We need the piece that turns a valve spool from a coupling disc while the spool slides ±1 mm. It also gives a reference signal once a turn.

Take the axis of the proximity switch as height zero, positive away from the motor. The switch is Ø8, flush, with 1.5 mm range, and its face stands 15 mm from the shaft axis. It must never be able to catch in the part.

The spool's stem is Ø7.97 and ends at -8 mm; a Ø3 spring pin, 24 mm long, crosses it at zero. The plastic disc is Ø28 with a Ø8.4 hole right through and its face at -5 mm. Its slot is 5.03 mm wide, runs parallel to the pin and has its floor at -11 mm. A fixed seal housing begins at +6 mm. All this turns in a Ø36 bore.

Torque is 1 N m, or about 9 N m in a stall. A little oil may creep along the stem. Quantity: 300 a year.

A stall loads a narrow tongue and a pinned hub, so I turn the part from 42CrMo4 and mill the tongue.

The rim is Ø28, which leaves 1 mm to the switch, inside its range. It is 7 mm high and centred on the switch. The signal comes from a notch 6 mm wide and 4 mm deep through the rim's full height, so it passes the switch wherever the spool stands. The Ø8 switch cannot enter a 6 mm notch.

The tongue is 5 mm wide and 5.5 mm high. At mid-travel its tip is 2 mm from the slot's floor and the hub is 1.5 mm from the disc, so neither touches at the ends of travel. At least 3 mm of the tongue stays in the slot.

The bore is Ø8 right through, with a Ø3 cross hole. A stall puts 9,000 / 8 = 1,125 N on each shear plane of the pin.

The spinning rim also throws off creeping oil.

The part in FreeCAD (millimetres):

```python
"""Spool driver. Its rim also flings off any oil that passes the shaft seal.

Here z = 0 is the rim's face toward the seal, at +3.5 mm from the switch's axis, and z points toward the motor.
"""

import FreeCAD as App
import Part
from FreeCAD import Vector

EDGE = 0.5  # edge break and lead-in
SHAFT_D = 8
COUPLING_D, HUB_H, TONGUE_W, TONGUE_H = 28, 7, 5, 5.5
FLAG_W, FLAG_DEPTH = 6, 4  # the notch that the reference switch finds; the switch's face is wider and cannot enter it
CROSS_PIN_D = 3
X = Vector(1, 0, 0)
Z = Vector(0, 0, 1)


def turned(outline):
    """Revolves an outline of (diameter, height) about Z."""
    points = [Vector(0, d / 2, z) for d, z in outline]
    section = Part.Face(Part.makePolygon(points + points[:1]))
    return section.revolve(Vector(0, 0, 0), Z, 360)


HUB_L = HUB_H + TONGUE_H
HUB_OUTSIDE = [(COUPLING_D - 2 * EDGE, 0), (COUPLING_D, EDGE), (COUPLING_D, HUB_L - EDGE), (COUPLING_D - 2 * EDGE, HUB_L)]
HUB_BORE = [(SHAFT_D + 2 * EDGE, HUB_L), (SHAFT_D, HUB_L - EDGE), (SHAFT_D, EDGE), (SHAFT_D + 2 * EDGE, 0)]


def tongued_hub():
    """The bored hub with its tongue, which lies along x."""
    hub = turned(HUB_OUTSIDE + HUB_BORE)
    outline = [(TONGUE_W / 2, HUB_H), (COUPLING_D, HUB_H), (COUPLING_D, HUB_L), (TONGUE_W / 2 - EDGE, HUB_L), (TONGUE_W / 2, HUB_L - EDGE)]
    points = [Vector(-COUPLING_D, y, z) for y, z in outline]
    cheek = Part.Face(Part.makePolygon(points + points[:1])).extrude(X * (2 * COUPLING_D))
    for turn in (0, 180):
        hub = hub.cut(cheek.rotated(Vector(0, 0, 0), Z, turn))
    return hub


FLAG_Y = COUPLING_D / 2 - FLAG_DEPTH + FLAG_W / 2  # the middle of the notch's round end

driver = tongued_hub()

left, right = Vector(-FLAG_W / 2, FLAG_Y, 0), Vector(FLAG_W / 2, FLAG_Y, 0)
out = Vector(0, FLAG_W, 0)
notch = Part.Wire([
    Part.Arc(left, Vector(0, FLAG_Y - FLAG_W / 2, 0), right).toShape(),
    Part.LineSegment(right, right + out).toShape(),
    Part.LineSegment(right + out, left + out).toShape(),
    Part.LineSegment(left + out, left).toShape(),
])
driver = driver.cut(Part.Face(notch).extrude(Z * HUB_H))

cross_pin = Part.makeCylinder(CROSS_PIN_D / 2, 2 * COUPLING_D, Vector(-COUPLING_D, 0, HUB_H / 2), X)
driver = driver.cut(cross_pin).removeSplitter()

result = driver
Part.show(result)
```
